A bent cover of 2 mm steel sheet over a robot's swivel motor is open at one end, and this panel closes it; 150 are needed a year. From the cover's lower rear corner, x forward and z up in mm, the sheet's outer line runs (0, 0), (0, 239), (318, 395), (332, 395). A cast housing 23 mm inboard of the sheet's end closes the view forward of x = 210, up to z = 117, where its roof climbs forward. The arm's stops sweep through the panel's plane about an axis at (576, 287): steel to 262 mm radius, no lower than z = 383 as the arm's rear buffer first touches and z = 359 with it squeezed to half, and rubber buffers to 256 mm below that. From 266 mm outward a steel bracket on the arm sweeps over the cover's top; as the arm's rear buffer first touches, the bracket's underside runs from (334, 400) to (281, 429) in the panel's plane. A fixed bracket stands 17 mm outboard of the sheet's end. The panel bears only a hand's push and is wiped in a cleanroom.

With only a hand's push to bear, a flat panel is enough. It is cut by laser from 2 mm DC01, the thickness of the bent sheet, so both heat alike when they are welded. It lies against the sheet's end and leaves 15 mm to the bracket.

The rear, sloping and top edges follow the sheet's outer line, so the seam can be ground flush and painted as one surface.

The front edge is set by the moving stops. From (332, 395) it leans back to (296, 277), and so passes the steel stop by nearly 4 mm and the buffers by about 9. A hard blow that squeezes the rear buffer to half brings the steel down to z = 359, and still leaves it nearly 3 mm. An edge that leaned back only to (304, 277) would then leave 0.4 mm, which is less than a welded sheet can be trusted to keep. The edge next runs straight down to (296, 211), then to (204, 119) and straight down again, ending 6 mm behind the cast housing, which hides what lies farther forward up to its roof. Along the roof it leaves about 5 mm as far as (296, 211). Forward of that corner a wedge stays open above the roof, 50 mm wide at (296, 277); without the corner it would start at (204, 119). The weld holds the panel, so it needs no holes or flanges.

As the arm's rear buffer first touches, the arm's bracket is 5 mm above the panel's top front corner. A hard blow can squeeze that buffer, 44 mm thick and 226 mm from the axis, to half; the arm then turns 5.6 degrees farther, which would take the bracket 21 mm into the panel. The panel's top has to follow the sheet, so the designer of the arm's bracket is asked to cut that back by 25 mm where it passes over, before the cover is made. That leaves about 4 mm even after such a blow.

The part in CadQuery (millimetres):

```python
"""Rear cover far side."""

import cadquery as cq

POCKET = [(-86, 445), (-86, 680, 30), (82, 852, 20), (180, 852, 20), (222, 660, 20), (222, 445)]
HOOD_FAR = 70
HOOD_T = 2
HOOD = [(-296, 563), (-296, 802), (22, 958), (100, 958)]  # the rear cover's back, slope and top
HOOD_NOTCH = (36, 48)  # x and y from which it leaves room for the shoulder's buffers


def hood_side(front, rake=0):
    """The outline of a side of the rear cover; its lower front edge climbs above the roof of the cast housing, whose outline is POCKET."""
    low, gap = HOOD[0][1], 6
    edge, foot, roof = front - rake, POCKET[1][0] - gap, POCKET[1][1] + 2
    return [*HOOD[:3], (front, HOOD[3][1]), (edge, POCKET[2][1] - 12), (edge, roof + edge - foot), (foot, roof), (foot, low)]  # the roof climbs at about 45 degrees


def make_rear_cover_far_side():
    return (
        cq.Workplane("XZ", origin=(-HOOD[0][0], HOOD_FAR, -HOOD[0][1]))
        .polyline(hood_side(HOOD_NOTCH[0], 36))
        .close()
        .extrude(HOOD_T)
    )


result = make_rear_cover_far_side()
```
